Four M5 screws clamp a servo motor to an aluminium plate, and each needs something to pull against that can shift 2 mm either way while the belt is tensioned, yet can't be reached with a spanner. Each sits in a pocket 14 x 12.4 mm with 3 mm corner radii, 7 mm deep, in the plate's far side; the pocket's floor has a slot 9.5 x 5.5 mm, through which the screw's end stands out 5 mm. Tightening to 6 N m pulls with about 7 kN, and 1,440 are needed each year.

An ordinary M5 hexagon nut is 8 mm across flats. It would turn in this pocket and would bear on little more than the slot's edges. A rectangular plate nut solves both.

At 12 mm wide it has 0.4 mm of play in the pocket, so it slides but can't spin. At 10 mm long it has the 4 mm of travel that the motor needs. Its 3 mm corners match the pocket's.

Over the slot it still bears on 66 mm² of aluminium, so 7 kN presses with 106 MPa. A thickness of 5 mm uses all of the screw's protruding thread and stays 2 mm below the plate's surface.

S235 plate is laser-cut to outline, then drilled and tapped in a jig. Tumbling takes off the burrs that would make it stick, and blackening gives light protection indoors.

The part in OpenSCAD (millimetres):

```openscad
// Motor nut.

$fn = 96;

motor_nut = [10, 12];
motor_nut_r = 3;
motor_nut_t = 5;
bore_d = 5;
eps = 0.01;

module bore(d, z0, z1) {
    translate([0, 0, z0 - eps])
        cylinder(d = d, h = z1 - z0 + 2 * eps);
}

module motor_nut_outline() {
    offset(r = motor_nut_r)
        square([motor_nut.x - 2 * motor_nut_r, motor_nut.y - 2 * motor_nut_r], center = true);
}

difference() {
    linear_extrude(motor_nut_t)
        motor_nut_outline();
    bore(bore_d, 0, motor_nut_t);
}
```
